- A one-way valve on the tail of a pool robot. It lets the hull empty when the robot is lifted out, and stays shut while the pump draws the hull below outside pressure.
- Datum: a level line of four 4 mm holes in the hull's wall, at 21 and 63 mm on both sides of the middle. The wall is 3.2 mm thick there, draft included.
- Openings to cover: twelve, each 9 mm wide and 12.5 mm high, at 12 mm pitch. Their tops lie 4.5 mm below the line.
- The flap sits outside, in a recess 154 mm wide whose roof is 6.5 mm above the line.
- Opens under at most 0.3 m of water, about 3 kPa.
- Must be replaceable from outside, by hand.
- Chlorinated water, sun, 13 to 35 °C.
- 30,000 a year.

A sheet that bends needs no hinge, so the valve is one piece of EPDM, which lasts in chlorine and sun. It is 1 mm thick: soft enough for a few kilopascals to lift it, yet backed by the bars between the openings when suction pulls it in.

The sheet is 151 mm wide and 26.4 mm high. That covers the row of openings with 5 mm over at each end and 4 mm below, and leaves 1.5 mm to the recess at each side. Above the stud line a hem of 5.4 mm stays under the roof.

Four studs are moulded on. Each has a 4 mm neck, 3.2 mm long for the 3.2 mm wall, and a head of 5.2 mm that tapers to 2 mm. The head squeezes through the hole and locks behind it, so a worn flap pulls off and a new one goes in without screws. The heads are small enough to be pulled out of a plain two-plate mould.

CAD program (CadQuery, mm):

```python
"""Tail flap. The studs stand on y = 0; y points down and z into the hull. TAIL_DRAIN and TAIL_STUDS are places on the robot, where z points up."""

import cadquery as cq

CHASSIS_WALL = 3
FLAP_T = 1
STUD = (4, 5.2, 4)  # a flap's pull-through studs: neck, head, length of the head
TAIL_DRAIN = (77, 167, 50.5)  # recess low in the tail, the lowest place when it hangs by its grip: half width, y of its wall, roof
TAIL_STUDS = ((-63, -21, 21, 63), 44)  # x and z


def turned(points):
    """An outline of radius and height, revolved about the z axis."""
    return cq.Workplane("XZ").polyline(points).close().revolve(360, (0, 0), (0, 1))


half = TAIL_DRAIN[0] - 1.5
length = 26.4
studs = TAIL_STUDS[0]
wall = CHASSIS_WALL + 0.2
hem = 5.4

neck, head, tip = STUD[0] / 2, STUD[1] / 2, wall + STUD[2]
sheet = (
    cq.Workplane("XY")
    .center(0, length / 2 - hem)
    .rect(2 * half, length)
    .extrude(-FLAP_T)
    .edges("|Z")
    .fillet(4)
)
stud = turned([(0, 0), (neck, 0), (neck, wall), (head, wall), (head, wall + 0.5), (neck - 1, tip), (0, tip)])
for x in studs:
    sheet = sheet.union(stud.translate((x, 0, 0)))

result = sheet
```
